Everything inside a lander's recovery beacon has to stand on one removable part, so that it can be wired before the tube goes over it. Eight a year, working in dry air.

The datum is the centre of the base cap's inner face, z up.
- Room: a Ø70 bore, 96 mm high.
- Two M4 threads in the cap at (0, ±28).
- Three ports in the cap, at radius 16, open upward through 8.5 mm holes. Two send up leads, which must reach the board. The third is the vent, and must stay open to the air inside.
- Board: 46 x 76 mm, upright, four holes on 38 x 68 mm for 2.9 mm tapping screws.
- Battery: 19 x 37 x 68 mm, 100 g, held with foam tape.
- Satellite receiver: 32 x 32 mm, its corners rounded to a 5 mm radius, and 8 mm high, level, facing up above everything else. It has two holes 20 mm apart near one edge, for 2.2 mm tapping screws.
- The crane's motion can double all weights.

Three things have to share a Ø70 bore: an upright board, a battery and a level receiver. I put a 4 mm wall near the middle, with the board on one side and the battery on the other, and lay the receiver across the top. The shape has pockets and bosses in three directions. At eight a year that means printing, in PA12.

The base is a Ø68 disc, 3 mm thick, with two 4.5 mm screw holes. Over the ports stands a hub with a Ø42 hollow. The port holes reach out to radius 20.3, so all three open into it. A gap in the hub's side leads the wires up to the board.

The battery stands 10 mm up in a pocket with 2 mm walls, half a millimetre larger than itself each way. It ends at 78 mm. The receiver lies at 82 mm on two bosses, in a notch in the wall's top, and its upper face comes to 90 mm.

Four 5 mm bosses hold the board off the wall.

The model, in CadQuery:

```python
"""Beacon tray. The board on one side of its web, the cells in a pocket on the other, the GNSS receiver level on top"""

import cadquery as cq

clear = {3: 3.4, 4: 4.5, 5: 5.5, 6: 6.6, 8: 9, 10: 11}  # clearance holes, ISO 273 medium
carrier_t = 4
boss_h = 5
beacon_board_size = (46, 76)
board_t = 1.6
board_edge = 4
tray_d, tray_t, tray_h, tray_screw_y, tray_board_z, cell_pack = 68, 3, 88, 28, 48, (19, 37, 68)
tray_hub_r, tray_hub_h, cell_z = 24, 9, 10
gnss_x = 14
gnss_z = 82
gnss_size = 32
gnss_holes = [(-13, -10), (-13, 10)]


def grid(w, h):
    return [(sx * w / 2, sy * h / 2) for sx in (-1, 1) for sy in (-1, 1)]


tray_screws = [(0, -tray_screw_y), (0, tray_screw_y)]


def board_holes(size):
    return grid(*[side - 2 * board_edge for side in size])


def board_bosses(body, size, face_x, z):
    """Four bosses on a web's -X face, with pilot holes for 2.9 mm tapping screws."""
    places = cq.Workplane("YZ", origin=(face_x - boss_h, 0, z)).pushPoints(board_holes(size))
    bosses = places.circle(3.5).extrude(boss_h)
    pilots = (
        cq.Workplane("YZ", origin=(face_x - boss_h, 0, z))
        .pushPoints(board_holes(size))
        .circle(2.2 / 2)
        .extrude(boss_h + carrier_t)
    )
    return body.union(bosses).cut(pilots)


gnss_screws = [(gnss_x + x, y) for x, y in gnss_holes]

thick, wide, _ = cell_pack
upright = (False, True, False)

tray = (
    cq.Workplane("XY")
    .circle(tray_d / 2)
    .extrude(tray_t)
    .union(cq.Workplane("XY").circle(tray_hub_r).extrude(tray_hub_h))
    .union(cq.Workplane("XY").box(carrier_t, beacon_board_size[0], tray_h, centered=upright))
    .union(
        cq.Workplane("XY", origin=(carrier_t, 0, 0))
        .box(thick + 2.5, wide + 4.5, 50, centered=upright)
    )
    .cut(
        cq.Workplane("XY", origin=(carrier_t, 0, cell_z))
        .box(thick + 0.5, wide + 0.5, 50, centered=upright)
    )
    # room for the leads over the ports
    .cut(cq.Workplane("XY").circle(tray_hub_r - 3).extrude(tray_hub_h - 2.5))
    # their way up to the board
    .cut(
        cq.Workplane("XY", origin=(-boss_h - board_t - tray_hub_r, 0, tray_t))
        .box(tray_hub_r, 26, tray_hub_h, centered=upright)
    )
    .cut(
        cq.Workplane("XY", origin=(0, 0, gnss_z))
        .box(carrier_t, gnss_size + 1, tray_h, centered=upright)
    )
    .union(
        cq.Workplane("XY", origin=(0, 0, gnss_z))
        .pushPoints(gnss_screws)
        .circle(2.8)
        .extrude(-2 * boss_h)
    )
    .cut(
        cq.Workplane("XY", origin=(0, 0, gnss_z))
        .pushPoints(gnss_screws)
        .circle(1.7 / 2)
        .extrude(-(boss_h + 2))
    )
)
tray = board_bosses(tray, beacon_board_size, 0, tray_board_z)
tray = tray.cut(cq.Workplane("XY").pushPoints(tray_screws).circle(clear[4] / 2).extrude(tray_t))

result = tray
```
